A 95 kg outdoor robot needs the floor and long sides of its hull, 60 a year. Datum: floor underside midway between axles; x left, y aft, z up.

Four drive units enter from outside and seat on faces at x ±165, axles at y ±195, z 85. Each case has radius 58 round the axle and 41 round a motor axis 48 higher and 36 aft (left) or forward (right). Its sealed flange reaches 17 further. M6 screws lie 10 outside the case: round the axle at 80, 150, 210 and 280° from the motor line, anticlockwise as seen from outside, and one beyond the motor.

End plates, 4 thick, have outer faces at y −330 and 394 and 42 mm corners at 45°. A rim sits at z 271. Two M12 × 1.5 drains lie at y ±195; a heat-shedding unit inside the right wall has M4 screws at y 318, z 64 and 146. A wheel puts up to 95 N m into its wall.

The walls must take wheel loads and give each drive flange a flat sealing face. One laser-cut 5052 sheet, 4 mm thick and folded twice, makes floor and sides without a seam along the loaded lower corners, and needs no tool at 60 a year.

The inside bend radius is 5, so each bend ends 9 above the underside. The drive flange reaches down to 85 − 75 = 10, and just stays on the flat. At the front right it also reaches forward to y −(195 + 36 + 58) = −289, which is 2.7 past the wall's end: its rim lies over the corner weld, which must be dressed flush with the wall there. The seal runs close round the case and stays on the sheet. The four openings follow the cases with 0.5 mm of play, so a complete unit slides in from outside. Round each are five 8.7 mm holes for M6 clinch nuts, because 4 mm is thin for a thread that is undone in service. The lowest hole of each five has its edge only 4 mm above the bend, and folding would pull it out of round: the laser cuts just a 4 mm pilot there, which is opened to 8.7 after folding.

The sides stop where the 45° corners begin. The floor runs on between the end plates and narrows to 243 at its ends, so that it locates them for welding. The drain holes and the M4 holes are tapped in the sheet.

The part in CadQuery (millimetres):

```python
"""Hull tub."""

from math import acos, cos, degrees, radians, sin, tan
import cadquery as cq

THICK = 4  # sheet
BEND_R = 5
CLINCH_HOLE = {3: 4.2, 4: 5.4, 5: 6.4, 6: 8.7}
TYRE_D = 340
WHEELBASE = 390
AXLE_Z = TYRE_D / 2
HULL_X, HULL_FRONT, HULL_BACK, HULL_CORNER = 165, -330, 394, 42  # half width, ends, corners cut at 45 degrees
FLOOR_Z, RIM_Z = 85, 360
DRAIN_M = 12
INNER_X = HULL_X - THICK
SIDE_END = HULL_CORNER + THICK * tan(radians(22.5))  # from an end face to where the side walls begin
MODULE = 1.5
GEAR_TEETH = 60
PINION_TEETH = 20
CENTRES = MODULE * (GEAR_TEETH + PINION_TEETH) / 2
MOTOR_AT = (36, 48)
LINE = degrees(acos(MOTOR_AT[0] / CENTRES))
CASE_R = (58, 41)
SETBACK = BEND_R + THICK  # from the outer corner of a fold to where its bend begins


def around(r, angles, centre=(0, 0)):
    return [(centre[0] + r * cos(radians(a)), centre[1] + r * sin(radians(a))) for a in angles]


def round_case(out, axle_angles, motor_angles):
    """Places that lie so far outside the gearbox case's outline."""
    return (around(CASE_R[0] + out, [LINE + a for a in axle_angles])
            + around(CASE_R[1] + out, [LINE + a for a in motor_angles], MOTOR_AT))


WHEELS = {"front left": (1, -1), "front right": (-1, -1), "rear left": (1, 1), "rear right": (-1, 1)}
DRIVES = [cq.Plane(origin=(s * HULL_X, e * WHEELBASE / 2, AXLE_Z - FLOOR_Z), xDir=(0, s, 0), normal=(s, 0, 0))
          for s, e in WHEELS.values()]
CHOPPER = cq.Plane(origin=(-INNER_X, 318, 190 - FLOOR_Z), xDir=(0, 0, 1), normal=(1, 0, 0))  # the hull's side cools it
FLANGE_SCREWS = round_case(10, (80, 150, 210, 280), (0,))
CHOPPER_SCREWS = [(-41, 0), (41, 0)]
DRAINS = [(0, -WHEELBASE / 2), (0, WHEELBASE / 2)]


def mirrored(half):
    """A whole outline, anticlockwise, from its half at +x."""
    return half + [(-x, y) for x, y in half[::-1]]


def case_outline(plane, out):
    """The gearbox's plan, so far outside its case."""
    big, small = (r + out for r in CASE_R)
    touch = degrees(acos((big - small) / CENTRES))
    a, b, c = around(big, (LINE + touch, LINE + 180, LINE - touch))
    d, e, f = around(small, (LINE - touch, LINE, LINE + touch), MOTOR_AT)
    return cq.Workplane(plane).moveTo(*a).threePointArc(b, c).lineTo(*d).threePointArc(e, f).close()


def make_hull_tub():
    x, y0, y1 = HULL_X - SETBACK, HULL_FRONT + SIDE_END, HULL_BACK - SIDE_END
    tip = INNER_X - SIDE_END + THICK
    rim = RIM_Z - FLOOR_Z - THICK

    floor = (
        cq.Workplane("XY")
        .polyline(mirrored([(tip, HULL_FRONT + THICK), (x - 2, y0 - 7), (x, y0),
                            (x, y1), (x - 2, y1 + 7), (tip, HULL_BACK - THICK)]))
        .close()
        .extrude(THICK)
        .edges("|Z and (<Y or >Y)")
        .fillet(BEND_R + 1)
    )
    sides = (
        cq.Workplane("XZ", origin=(0, y1, 0))
        .moveTo(0, 0)
        .lineTo(x, 0)
        .tangentArcPoint((HULL_X, SETBACK), relative=False)
        .lineTo(HULL_X, rim)
        .lineTo(INNER_X, rim)
        .lineTo(INNER_X, SETBACK)
        .tangentArcPoint((x, THICK), relative=False)
        .lineTo(0, THICK)
        .close()
        .extrude(y1 - y0)
        .mirror("YZ", union=True)
    )
    tub = floor.union(sides)

    for drive in DRIVES:  # each drive unit slides in through its own opening
        tub = tub.cut(case_outline(drive, 0.5).extrude(-THICK))
        tub = tub.cut(cq.Workplane(drive).pushPoints(FLANGE_SCREWS).circle(CLINCH_HOLE[6] / 2).extrude(-THICK))
    tub = tub.cut(cq.Workplane(CHOPPER).pushPoints(CHOPPER_SCREWS).circle(4 / 2).extrude(-THICK))
    return tub.cut(cq.Workplane("XY").pushPoints(DRAINS).circle(DRAIN_M / 2).extrude(THICK))


result = make_hull_tub()
```
